A light tabletop game has an upright hollow wall with an arm in front and electronics behind. This part is the floor that carries all of it. One is needed.

Datum: the middle of the wall's front face, y to the rear.
- Two wall panels, 2 mm thick and 127 mm wide, stand at y 0 to 2 and y 17 to 19. Each has a tab 12 mm wide and 2 mm deep at x 0.
- Two upright ribs, 2 mm thick, stand at x ±43. Their tabs are 12 mm long and 2 mm deep, centred at y 9.5. The ribs reach from y −9 to y 55.
- The electronics lie flat behind the wall as far as y 164.
- Playing cards lie in front; stay behind y −30.
- It rests loose on a dry indoor table under 2.3 N in all.
- Nothing may stand out below.

The load is small and the part is flat, so 2 mm card cut by laser is enough, and a single piece needs no tooling. At 2 mm the wall's tabs end flush with the underside, and the game sits flat.

The width is the wall's own, 127 mm, so tape can run straight round the edges. The length is 178 mm: 164 mm behind the wall's face for the electronics and 14 mm in front. That covers the ribs' toes with 5 mm to spare and stays well clear of the cards. A longer front would resist tipping better but would come closer to the players' hands.

Four slots take the tabs. Each is 12.3 x 2.3 mm, which gives 0.3 mm of play for glue and for card that varies in thickness. The two panel slots lie across the base and the two rib slots along it, so the tabs place the wall in both directions before the glue sets.

The model, in CadQuery:

```python
"""Base."""

import cadquery as cq

card = 2
flute_pitch, flute_crown, flute_depth, liner = 3, 0.3, 0.25, 0.25  # flutes are drawn only as shallow mouths in the open cut edges
card_width, card_length = 127, 178
wall_depth = 19
foot_depth = 14
slot_play = 0.3
gusset_x = 43
tab_length = 12


def flute_mouths(length, y):
    """The open flutes in a straight cut edge: arches that stand on either liner in turn."""
    count, high = int(2 * length / flute_pitch) - 2, card / 2 - liner
    arch = (
        cq.Workplane("XZ", origin=(0, flute_depth, 0))
        .polyline([(liner - flute_pitch / 2, -high), (flute_pitch / 2 - liner, -high), (0, high)])
        .close()
        .extrude(2 * flute_depth)
        .edges(">Z")
        .fillet(flute_crown)
    )
    turned = arch.rotate((0, 0, 0), (0, 1, 0), 180)
    return cq.Compound.makeCompound(
        [
            (turned if k % 2 else arch).val().moved(cq.Location((((k - (count - 1) / 2) * flute_pitch / 2), y, card / 2)))
            for k in range(count)
        ]
    )


base = (
    cq.Workplane("XY")
    .moveTo(0, card_length / 2 - foot_depth)
    .rect(card_width, card_length)
    .pushPoints([(-gusset_x, wall_depth / 2), (gusset_x, wall_depth / 2)])  # slots for the tabs of gussets and panels
    .rect(card + slot_play, tab_length + slot_play)
    .pushPoints([(0, card / 2), (0, wall_depth - card / 2)])
    .rect(tab_length + slot_play, card + slot_play)
    .extrude(card)
)
for y in (-foot_depth, card_length - foot_depth):
    base = base.cut(flute_mouths(card_width, y))

result = base
```
